Design the plate that carries the power electronics in our robot, so that they can be wired on the bench and dropped in as one.

From the plate's middle (x rearward, y to the right, mm), the fixing points are:

- supports, M4 threads: (±96, ±139); they are welded in, so allow for error
- motor driver: a 110 × 180 rectangle about (37, 0)
- contactor: (−97, 5), (−67, −49)
- fuse holder: (−101, −103), (−63, −103)
- converter: (−8, −115), (76, −115)
- receiver: (1, 116), (67, 116)
- control board, M3: 68 × 92 about (−68, 78)

The units take M4 screws, all driven from above. The hatch is 224 × 296 mm. Motors lie 7 mm below the plate. The units weigh 2 kg, shocks reach 3 g, and the driver sheds heat through its foot. 150 a year, inside a ventilated hull.

It must pass the hatch, stay flat and lead heat away from the driver. I choose 3 mm aluminium 5052, laser-cut and left bare: it conducts heat better than steel and needs no coat inside the hull.

At 216 × 292 mm it passes the hatch with 8 and 4 mm to spare. Corners have a 5 mm radius.

Two kilograms at 3 g are 59 N. Taken at mid-span, that gives 59 × 278 / 4 / (210 × 3² / 6) = 13 MPa, so no folded edges are needed. A downward fold would also use up the 7 mm above the motors.

Twelve 5.4 mm holes take pressed-in M4 nuts, and four 4.2 mm holes take the board's standoffs, so every screw goes in from above. The four support holes are 5.5 mm for M4, to take up the welding error.

The part in CadQuery (millimetres):

```python
"""Equipment plate."""

import cadquery as cq


def shifted(point, dx, dz):
    return (point[0] + dx, point[1] + dz)


SHELF_X = 616
SHELF = (216, 292)
SHELF_T = 3
SHELF_SCREWS = (192, 278)
UNITS = {  # middle in the robot's x and y, where the plate's own middle is (SHELF_X, 0), and screws about it
    "Motor driver": ((653, 0), [(x, y) for x in (-55, 55) for y in (-90, 90)]),
    "Contactor": ((534, -22), [(-15, 27), (15, -27)]),
    "Fuse holder": ((534, -103), [(-19, 0), (19, 0)]),
    "Converter": ((650, -115), [(-42, 0), (42, 0)]),
    "Receiver": ((650, 116), [(-33, 0), (33, 0)]),
}
BOARD_AT = (548, 78)  # in the robot's x and y too
BOARD_HOLES = (68, 92)
CLEAR = {3: 3.2, 4: 4.5, 5: 5.5, 6: 6.6, 8: 9, 10: 11}
CLINCH_HOLE = 5.4
STANDOFF_HOLE = 4.2
UNIT_SCREWS = [shifted(at, *screw) for at, screws in UNITS.values() for screw in screws]
BOARD_SCREWS = [shifted(BOARD_AT, x * BOARD_HOLES[0] / 2, y * BOARD_HOLES[1] / 2) for x in (-1, 1) for y in (-1, 1)]

shelf = (
    cq.Workplane("XY")
    .box(*SHELF, SHELF_T, centered=(True, True, False))
    .edges("|Z")
    .fillet(5)
    .faces(">Z")
    .workplane(origin=(0, 0, 0))
    .rarray(*SHELF_SCREWS, 2, 2)  # oversize for M4, as the supports are welded in
    .hole(CLEAR[5])
)
for places, d in ((UNIT_SCREWS, CLINCH_HOLE), (BOARD_SCREWS, STANDOFF_HOLE)):
    shelf = (
        shelf.faces(">Z")
        .workplane(origin=(0, 0, 0))
        .pushPoints([shifted(p, -SHELF_X, 0) for p in places])
        .hole(d)
    )

result = shelf
```
